Needed 100 times a year, this part carries a wafer loader's aluminium gripper arm on a fixed vertical post and turns it through 90 degrees, close to open wafers in a cleanroom. Counted up from the lower bearing's underside, z = 0, two ball bearings of 10 x 19 x 5 mm start at 0 and 25 with a 12 mm spacer sleeve between them; the arm's 23 mm bore runs from 15 to 33, and a brass pinion of module 1, 30 teeth and 20 degrees drives at 1:1 from an axis 30 mm away, between 0 and 6, in a case that leaves 16.4 mm of radius up to 8.5. A cassette hangs 40 N on the arm at 171 mm from the axis, and the drive gives 0.9 N m, or 1.8 N m at its peak.

The tipping load comes first: 40 N x 171 mm across bearings 25 mm apart is 274 N on each. I make gear, bearing housing and arm seat in one piece, so no joint lies between them. Stainless 303 turns well, needs no coating near wafers, and runs against brass without galling.

The bearings press into seats bored from both ends. A 17 mm bore between them leaves 1 mm shoulders and clears the spacer; the lower shoulder rests on its bearing and carries the arm.

The teeth are hobbed after turning. The body above them is 26 mm, below the 27.5 mm root circle, so the hob runs out freely. At peak torque a tooth takes 120 N, about 55 MPa at its root over the 6 mm width.

The arm sits on the 26 mm shoulder at z = 15 and is pressed on with 0.03 mm of interference. From 25 upward the hub is only 22.9 mm: that end leads the arm on, and keeps the press from squeezing the upper bearing.

CAD program (CadQuery, mm):

```python
"""Swing hub."""

import math
import cadquery as cq

GEAR_TEETH = 30
GEAR_Z = (859, 865)
SWING_BEARINGS_Z = (859, 884)
BACKLASH = 0.08
SWING_HUB_D = 26
SWING_HUB_SEAT = 23
SWING_HUB_BORE = 17
SWING_HUB_PRESS = 0.03
GRIPPER_Z = (874, 894)
BEARINGS = {625: (5, 16, 5), 6000: (10, 26, 8), 6800: (10, 19, 5), 6805: (25, 37, 7)}
TIGHT = 0.012


def size_of(span):
    return span[1] - span[0]


def gear_outline(teeth, module=1):
    """Involute teeth of 20 degrees, the first on +x."""
    r = module * teeth / 2
    base = r * math.cos(math.radians(20))
    root, tip = r - 1.25 * module, r + module

    def involute(radius):
        return math.tan(math.acos(base / radius)) - math.acos(base / radius)

    def half(radius):
        return (math.pi * module / 2 - BACKLASH) / (2 * r) + involute(r) - involute(max(radius, base))

    def at(radius, side, k):
        angle = 2 * math.pi * k / teeth + side * half(radius)
        return radius * math.cos(angle), radius * math.sin(angle)

    outline = cq.Workplane("XY").moveTo(*at(root, 1, -1))
    for k in range(teeth):
        outline = (
            outline.lineTo(*at(root, -1, k))
            .lineTo(*at(base, -1, k))
            .threePointArc(at(r, -1, k), at(tip, -1, k))
            .threePointArc(at(tip, 0, k), at(tip, 1, k))
            .threePointArc(at(r, 1, k), at(base, 1, k))
            .lineTo(*at(root, 1, k))
        )
    return outline.close()


PIVOT_TOP = SWING_BEARINGS_Z[1] + BEARINGS[6800][2]

low, (_, outer, wide) = GEAR_Z[0], BEARINGS[6800]
seat, lead, neck, top = (SWING_HUB_SEAT + SWING_HUB_PRESS) / 2, (SWING_HUB_SEAT - 0.1) / 2, SWING_BEARINGS_Z[1] - low, PIVOT_TOP - low

hub = gear_outline(GEAR_TEETH).extrude(size_of(GEAR_Z))
hub = hub.union(cq.Workplane("XY").circle(SWING_HUB_D / 2).extrude(GRIPPER_Z[0] - low))

# its thinner end leads in, and keeps the press off the upper bearing
spigot = (
    cq.Workplane("XZ")
    .polyline([(0, 0), (seat, 0), (seat, neck - 1), (lead, neck), (lead, top), (0, top)])
    .close()
    .revolve(360, (0, 0), (0, 1))
)
hub = hub.union(spigot)

hub = hub.cut(cq.Workplane("XY").circle(SWING_HUB_BORE / 2).extrude(top))
for z in SWING_BEARINGS_Z:
    hub = hub.cut(cq.Workplane("XY", origin=(0, 0, z - low)).circle((outer - TIGHT) / 2).extrude(wide))

result = hub
```
